Four of these hold a stepper motor together, 400,000 a year. From the seat under the head, each passes 8.9 mm of die-cast housing and 33.5 mm of steel sheets through 3.4 mm holes, then enters an M3 thread, pitch 0.5, in aluminium that ends at 50.9 mm, where the machine's plate begins. The head has a pocket 5.8 mm across and 2.6 mm deep and must not stand out of it. Tightening is to 0.5 N m by an automatic driver. The screws only clamp; other features centre the parts. The motor runs indoors.

A clamping length of 42.4 mm plus thread asks for an M3 × 50, longer than the standard M3 lengths, so it is made to order. At this number it is headed cold from C10C wire, thread-rolled and zinc plated.

The shank keeps the wire's 2.7 mm, from which rolling raises the 3 mm thread. Only the last 14 mm is threaded. Of this, 7.6 mm enters the aluminium, about two and a half diameters, and the tip stops 0.9 mm short of the machine's plate. A 0.35 mm point finds the hole after the long way through the sheets.

At 0.5 N m the pull is 0.5 / (0.2 × 0.003) = 830 N, or about 186 MPa on the thread's 4.47 mm² root.

The pan head, 5.6 mm across and 2.4 high, stays 0.2 mm inside its pocket. Its six-lobed recess, 2.8 mm across and 1.2 deep, keeps an automatic driver's bit from slipping out.

CAD program (FreeCAD, mm):

```python
"""Tie screw. Longer than the standard's M3 lengths; the shank keeps the wire's size and the thread is rolled on its end."""

import math

import FreeCAD as App
import Part
from FreeCAD import Vector

TIE_D = 3
TIE_L = 50
TIE_THREAD = 14
TIE_SHANK = 2.7
HEAD_D, HEAD_H, HEAD_R, TIE_POINT = 5.6, 2.4, 1.2, 0.35  # pan head after ISO 14583
LOBES_D, FLUTES_D, FLUTE_R, LOBE_R, DRIVE_DEPTH = 2.8, 2.05, 0.5, 0.23, 1.2  # hexalobular recess ISO 10664 no. 10


def screw_recess():
    lobes_r = LOBES_D / 2
    flute = Vector(FLUTES_D / 2 + FLUTE_R, 0, 0)

    # centre of the rounding that touches both the outer circle and the flute
    r = lobes_r - LOBE_R
    a = math.acos((r**2 + flute.x**2 - (FLUTE_R + LOBE_R) ** 2) / (2 * r * flute.x))
    out = Vector(math.cos(a), math.sin(a), 0)
    centre = out * r
    to_flute = (flute - centre).normalize()

    on_lobe = out * lobes_r
    middle = centre + (out + to_flute).normalize() * LOBE_R
    on_flute = centre + to_flute * LOBE_R

    def below(p):
        return Vector(p.x, -p.y, 0)

    def turned(angle):
        return Vector(lobes_r * math.cos(angle), lobes_r * math.sin(angle), 0)

    sector = [
        Part.Arc(below(on_lobe), below(middle), below(on_flute)).toShape(),
        Part.Arc(below(on_flute), Vector(FLUTES_D / 2, 0, 0), on_flute).toShape(),
        Part.Arc(on_flute, middle, on_lobe).toShape(),
        Part.Arc(on_lobe, turned(math.pi / 6), turned(math.pi / 3 - a)).toShape(),
    ]
    edges = [e.rotated(Vector(0, 0, 0), Vector(0, 0, 1), 60 * i) for i in range(6) for e in sector]
    return Part.Face(Part.Wire(edges))


thread = Part.makeCylinder(TIE_D / 2, TIE_THREAD, Vector(0, 0, -TIE_L))
thread = thread.makeChamfer(TIE_POINT, [e for e in thread.Edges if e.CenterOfMass.z < -TIE_L + 0.01])
shank = Part.makeCylinder(TIE_SHANK / 2, TIE_L - TIE_THREAD, Vector(0, 0, -TIE_L + TIE_THREAD))
head = Part.makeCylinder(HEAD_D / 2, HEAD_H)
head = head.makeFillet(HEAD_R, [e for e in head.Edges if e.CenterOfMass.z > HEAD_H - 0.01])
drive = screw_recess().translated(Vector(0, 0, HEAD_H)).extrude(Vector(0, 0, -DRIVE_DEPTH))

screw = thread.fuse(shank).fuse(head).cut(drive)

result = screw
Part.show(result)
```
